The base axis of a heavy robot needs a wheel that takes the drive from its motor's pinion to the input hub of a reducer. The pinion has 25 teeth of module 3 (20° pressure angle), is 36 mm wide, and runs 165 mm from the hub's axis. The hub's seat is 150.04 mm in diameter and 30 mm long, between a 170 mm shoulder and the hub's free end; it holds a key 36 wide, 28 long and 12 high, sunk 8.3 mm. There are 12 mm of free height above the hub's end. The wheel carries 180 N m steadily and 442 N m for seconds, at up to 880 rpm, in grease, and reverses often. Play must stay small, because it shows at the robot's hand. We need 100 a year.

A 165 mm centre distance at module 3 leaves 110 teeth for the pair, so the wheel has 85 and the stage is 3.4:1. At peak, the teeth carry 442 / 0.1275 = 3.5 kN.

I make it from 16MnCr5: turned, hobbed and case-hardened, for hard flanks on a tough core. The flanks are then ground, which keeps the play even round the wheel. Each tooth is 0.2 mm thinner than nominal.

The wheel is a plain ring, 261 mm over the tips and 30 mm wide. It fills the hub's seat, and the wider pinion covers it by 3 mm on each side. It needs no hub of its own, since the seat is as long as the teeth. The 150 mm bore is ground and pressed on with 0.04 mm of interference, which centres the wheel; the key carries torque. The keyway runs right through, so it can be broached, and leaves about 45 mm of metal under the teeth.

The model, in FreeCAD:

```python
"""J1 gear."""

import math
import FreeCAD as App
import Part
from FreeCAD import Vector

J1_HUB_D = 150
MODULE, BACKLASH, GEAR_W = 3, 0.2, 30
TEETH = 85
KEY_WIDE, KEY_HIGH, KEY_DEEP = 36, 12, 8.3  # DIN 6885, in its low form; under 85 MPa on the flanks at peak torque
CHAMFER = 0.8


def polar(r, angle):
    return Vector(r * math.cos(math.radians(angle)), r * math.sin(math.radians(angle)), 0)


def evenly(count, start=0):
    return [start + 360 * k / count for k in range(count)]


def gear_face(teeth):
    """Involute teeth, 20 degrees, with one tooth on +x."""
    pitch = MODULE * teeth / 2
    base, tip, root = pitch * math.cos(math.radians(20)), pitch + MODULE, pitch - 1.25 * MODULE

    def involute(r):
        a = math.acos(base / r)
        return math.tan(a) - a

    def half(r):
        return math.degrees((math.pi * MODULE - 2 * BACKLASH) / (4 * pitch) + involute(pitch) - involute(r))

    def flank(a, side):
        curve = Part.BSplineCurve()
        curve.interpolate([polar(r, a + side * half(r)) for r in radii])
        return curve.toShape()

    radii, edges = [root + (tip - root) * (k / 5) ** 1.5 for k in range(6)], []
    for a in evenly(teeth):
        edges.append(flank(a, -1))
        edges.append(Part.Arc(*(polar(tip, a + k * half(tip)) for k in (-1, 0, 1))).toShape())
        edges.append(flank(a, 1))
        edges.append(Part.Arc(*(polar(root, a + b) for b in (half(root), 180 / teeth, 360 / teeth - half(root)))).toShape())
    return Part.Face(Part.Wire(edges))


low, high = -GEAR_W / 2, GEAR_W / 2
wheel = gear_face(TEETH).extrude(Vector(0, 0, GEAR_W))
wheel.translate(Vector(0, 0, low))

# The bore, chamfered at both ends
r = J1_HUB_D / 2
profile = Part.makePolygon([
    Vector(0, 0, low),
    Vector(r + CHAMFER, 0, low),
    Vector(r, 0, low + CHAMFER),
    Vector(r, 0, high - CHAMFER),
    Vector(r + CHAMFER, 0, high),
    Vector(0, 0, high),
    Vector(0, 0, low),
])
bore = Part.Face(profile).revolve(Vector(0, 0, 0), Vector(0, 0, 1), 360)
wheel = wheel.cut(bore)

# The hub's keyway along +x
reach = J1_HUB_D / 2 + KEY_HIGH - KEY_DEEP + 0.3
keyway = Part.makeBox(reach, KEY_WIDE, GEAR_W + 2, Vector(0, -KEY_WIDE / 2, low - 1))
wheel = wheel.cut(keyway)

result = wheel
Part.show(result)
```
